Needed: 50,000 a year, for a cleaning robot whose right drive wheel hangs on a swinging arm. The part holds the arm's journal up in the chassis and closes the belly round it. Origin: floor under the robot's centre, x right, y ahead, z up, in mm.

- Journal: along x at y 40.5, z 40; 28 across at x 115, tapering 0.7° a side inboard to x 93. The chassis bears its upper half at x 96 and 111. It swings 30° with 0.2 of play.
- Load on this part: 25 N down at x 111.
- Tyre: x 97 to 114, reaching forward to y 33 when it hangs. The arm swings outboard of x 115 and, below z 25, behind y 43.
- Recess: x 68.7 to 135.8, y 20 to 65.8, within 146.2 of the origin, 2.6 deep. The belly is at z 10 out to radius 95, and rises to 17 at radius 140. A hollow for the side brush cuts into it: z 9 at radius 29 from (98, 84), 19 at radius 17.
- Wheel well: the recess's roof is open from x 72 to 135.8 and y 27.7 to 54.5, and outboard of x 94.5 also back to the recess's rear edge, narrowing upward by 1° a side.
- Screw pilots, 2.6 thread: (131, 57.5), (76, 59.5), (88, 24.8). Each lies in a counterbore 8.5 across, up to z 21.5, 14.2 and 14.0 in that order.
- Grit and damp; a battery lies nearby.

The journal needs a lower bearing half that comes off with the cover, so plate and saddles are one moulding in flame-retardant PC-ABS. The plate, 2.5 mm thick measured upright, follows the belly's slope and the brush's hollow, and leaves no step. On the hollow's 40° flank that makes a wall of 1.9 mm.

Two saddles, 2.6 mm thick at the foot, stand at x 96 and 111, opposite the chassis's own. Their bore has the journal's 0.7° taper, so both touch along their width. Under 25 N the outer saddle sees about 25 / (2.2 × 17) = 0.7 MPa. Two ribs tie the saddles together, and one runs on toward the outer screw.

The opening ends at y 34.5, which leaves the hanging tyre 1.5 mm. Screw heads are sunk into the belly. The outer screw lies so near the rim that only a sliver of wall would remain, too thin to fill, so the lowest 0.5 mm of its seat runs out to the edge. Above that the screw's boss closes the seat with a 1.2 mm wall.

CAD program (build123d, mm):

```python
"""Right wheel cover."""

import math
from functools import cache
from build123d import *

WALL, THIN = 2.5, 1.6
DRAFT, RIB_DRAFT = 1.0, 0.6
SIDES = (1, -1)  # right, left
CLEAR = 2.9
BELLY_Z, EDGE_Z = 10, 17
FLAT_R, RAMP_R, RIM_R = 95, 140, 147.5
DISH_Z, DISH_R = 19, 29
COVER = (69, 135.5, 20.3, 65.5)
COVER_SCREWS = [(131, 57.5), (76, 59.5), (88, 24.8)]
PIVOT_Y = 40.5
PIVOT_Z = 40
ARM_X = 115
SLEEVE_D = 28
SLEEVE_DRAFT = 0.7
SLEEVE_PLAY = 0.2
SADDLES_X = (96, 111)
BRUSH_AT = (98, 84)


def step_from(point, length, angle):
    return point[0] + length * math.cos(math.radians(angle)), point[1] + length * math.sin(math.radians(angle))


def both_sides(points):
    return [(side * x, y) for side in SIDES for x, y in points]


def disc(d, *places):
    with BuildSketch() as sketch:
        with Locations(*(places or [(0, 0)])):
            Circle(d / 2)
    return sketch.sketch


def oblong(width, height, *places, r=0):
    with BuildSketch() as sketch:
        with Locations(*(places or [(0, 0)])):
            if 2 * r >= min(width, height):
                SlotOverall(max(width, height), min(width, height), rotation=90 * (height > width))
            elif r:
                RectangleRounded(width, height, r)
            else:
                Rectangle(width, height)
    return sketch.sketch


def rect(x0, x1, y0, y1, r=0):
    return oblong(abs(x1 - x0), abs(y1 - y0), ((x0 + x1) / 2, (y0 + y1) / 2), r=r)


def rounded(outline, *corners):
    """The outline with the corner nearest each (x, y, radius) rounded."""
    with BuildSketch() as sketch:
        add(outline)
        for x, y, r in corners:
            fillet(sketch.vertices().sort_by_distance((x, y, 0))[0], r)
    return sketch.sketch


def poly(*points):
    """A polygon; a third number rounds that corner."""
    flat = [p[:2] for p in points]
    clockwise = sum(a[0] * b[1] - b[0] * a[1] for a, b in zip(flat, flat[1:] + flat[:1])) < 0
    with BuildSketch() as sketch:
        Polygon(*(flat[::-1] if clockwise else flat), align=None)
    return rounded(sketch.sketch, *(p for p in points if len(p) == 3))


def edges_at(edges, level, on=Plane.XY):
    """Those that lie so far from the plane."""
    return [edge for edge in edges if all(abs(on.to_local_coords(edge @ k).Z - level) < 0.001 for k in (0, 0.5, 1))]


def tapered(sketch, start, end, draft=DRAFT, on=Plane.XY, r=0):
    """The sketch, true to size at start, extruded to end; it narrows on the way by the draft, and r rounds its edges at the end."""
    way = on.z_dir * math.copysign(1, end - start)
    solids = extrude(on.offset(start) * sketch, abs(end - start), dir=way, mode=Mode.PRIVATE).solids()
    if draft:
        neutral = Plane(on.offset(start).origin, z_dir=way)
        solids = [s.draft([f for f in s.faces() if abs(f.normal_at().dot(way)) < 0.01], neutral, draft) for s in solids]
    if r:
        solids = [s.fillet(r, edges_at(s.edges(), end, on)) for s in solids]
    return Part(solids)


def pocket(sketch, mouth, floor, draft=DRAFT, on=Plane.XY, r=0):
    add(tapered(sketch, mouth, floor, draft, on, r), mode=Mode.SUBTRACT)


def bore(d, mouth, floor, *places, on=Plane.XY):
    pocket(disc(d, *places), mouth, floor, 0, on)


def spun(*profile, at=(0, 0)):
    """The profile (radius, z) revolved about an upright axis."""
    return Pos(*at) * revolve(Plane.XZ * poly(*profile), Axis.Z, mode=Mode.PRIVATE)


ALONG_X = Plane.YZ  # sketches in (y, z), offsets in x


def dishes(lift):
    """The hollow round the side brush and its mirror image on the left, raised by lift."""
    return [spun((0, DISH_Z + lift), (17, DISH_Z + lift, 14), (DISH_R, BELLY_Z - 1 + lift), (0, BELLY_Z - 1 + lift), at=place) for place in both_sides([BRUSH_AT])]


@cache
def belly(lift=0):
    """All that lies above the underside, raised by lift."""
    with BuildPart() as above:
        add(spun((0, BELLY_Z + lift), (FLAT_R, BELLY_Z + lift), (RAMP_R, EDGE_Z + lift), (330, EDGE_Z + lift), (330, 150), (0, 150)))
        add(dishes(lift), mode=Mode.SUBTRACT)
    return above.part


def skin(outline, low, high):
    """The layer of the underside within an outline."""
    return (tapered(outline, 5, 30, 0) & belly(low)) - belly(high)


def seat_z(x, y):
    """Where the sunk head of a cover's screw bears."""
    return round(BELLY_Z + max(math.hypot(x, y) - FLAT_R, 0) * (EDGE_Z - BELLY_Z) / (RAMP_R - FLAT_R) + 2.4, 1)


def sunk_seats(places):
    for place in places:
        z = seat_z(*place)
        add(tapered(disc(8, place), z - 3.5, z + THIN) & belly(0.5))
        pocket(disc(5.6, place), z - 4, z)
        bore(CLEAR, z, z + THIN, place)


def cover_outline(grow=0):
    x0, x1, y0, y1 = COVER
    plate = poly((x0 - grow, y0 - grow, 10 + grow), (x1 + grow, y0 - grow), (x1 + grow, y1 + grow), (x0 - grow, y1 + grow, 10 + grow))
    return plate & disc(2 * (RIM_R - 1.6 + min(grow, 1)))


def saddle_bore():
    """Tapered as the arm's journal is, which the SLEEVE sizes describe."""
    return tapered(disc(SLEEVE_D + SLEEVE_PLAY, (PIVOT_Y, PIVOT_Z)), ARM_X, 85, SLEEVE_DRAFT, ALONG_X)


@cache
def make_right_wheel_cover():
    with BuildPart() as cover:
        opening = poly((94.5, 10), (140, 10), (140, 43), (ARM_X - 1, 43, 1.5), (ARM_X - 1, 34.5), (94.5, 34.5, 3))
        breach = disc(4.6, step_from(COVER_SCREWS[0], 3, math.degrees(math.atan2(*COVER_SCREWS[0][::-1]))))  # at its mouth, the outer screw's seat runs out to the edge
        add(skin(cover_outline() - opening - breach, 0, WALL))
        sunk_seats(COVER_SCREWS)
        for x in SADDLES_X:
            add(tapered(rect(x - 1.3, x + 1.3, PIVOT_Y - 5.5, PIVOT_Y + 12), BELLY_Z, PIVOT_Z - 7, RIB_DRAFT) & belly(1))
        for y, end in [(PIVOT_Y - 4.5, SADDLES_X[1]), (PIVOT_Y + 9, COVER[1] - 3)]:  # ribs that tie the saddles together; the front one runs on toward the outer screw
            add(tapered(rect(COVER[0] + 6, end, y - 0.8, y + 0.8), BELLY_Z, PIVOT_Z - 15, RIB_DRAFT) & belly(1))
        add(saddle_bore(), mode=Mode.SUBTRACT)
    return cover.part


result = make_right_wheel_cover()
```
